Two of these carry the battery floor of a cargo drone, 120 a year in all.

Each spans between two parallel, level 20 mm tubes of the cage, 887 mm apart between axes, and meets them squarely at their own height. The flat battery deck lies 10 mm above those axes and is welded on top. A 16 mm tube, vented itself, joins from each side at mid-span.

Underneath, an upright plate is welded along the middle 850 mm: 4 mm thick, 50 mm deep over the central 300 mm and tapering to 12 mm at its ends.

Worst load: in a 5 g landing the batteries press down with 2.06 kN, spread over the middle 682 mm. The frame is welded aluminium, coated afterwards.

The deck's height settles the diameter. With the axis level with its neighbours' and the deck 10 mm above, a 20 mm tube touches the deck across the deck's whole width.

Alone, a 20 × 3 mm tube would not do. The landing bends it with 281 N m, which is 471 MPa, more than 6061-T6 yields at. Welded to the plate below, it becomes the top flange of a deeper beam, and the stress falls to about 76 MPa. So I keep the tube simple and let the plate give the depth.

It is 6061 tube, sawn and notched at both ends to 20.25 mm, so that it fits over the cage tubes with a close gap for the weld. The notches' thin ears are trimmed flat. A 3 mm hole in one side at mid-length opens into the 16 mm tube there, and vents this one through it during welding.

The part in FreeCAD (millimetres):

```python
"""Cross tube."""

import math
import FreeCAD as App
import Part
from FreeCAD import Vector

ARM_COUNT = 8
ARM_ANGLE = 360 / ARM_COUNT
CAGE_R = 480
CAGE_FLAT = CAGE_R * math.cos(math.radians(ARM_ANGLE / 2))
RING_TUBE = (20, 3)
NOTCH_PLAY, NOTCH_LAND, WELD_VENT = 0.25, 0.8, 3

diameter, wall = RING_TUBE
length = 2 * CAGE_FLAT
notch = diameter + NOTCH_PLAY
land = math.sqrt((notch / 2) ** 2 - (diameter / 2 - NOTCH_LAND) ** 2)

# The tube runs along Z between the planes that trim the ears of its notches
base = Vector(0, 0, land)
tube = Part.makeCylinder(diameter / 2, length - 2 * land, base)
tube = tube.cut(Part.makeCylinder(diameter / 2 - wall, length - 2 * land, base))

# Each notch cylinder points so that its seam stays clear of the tube
for z, way in ((0, -1), (length, 1)):
    start = Vector(-way * 4 * notch, 0, z)
    tube = tube.cut(Part.makeCylinder(notch / 2, 8 * notch, start, Vector(way, 0, 0)))

# Weld vent, through the wall on the -X side only
vent = Part.makeCylinder(WELD_VENT / 2, diameter, Vector(-diameter, 0, length / 2), Vector(1, 0, 0))
tube = tube.cut(vent)

result = tube
Part.show(result)
```
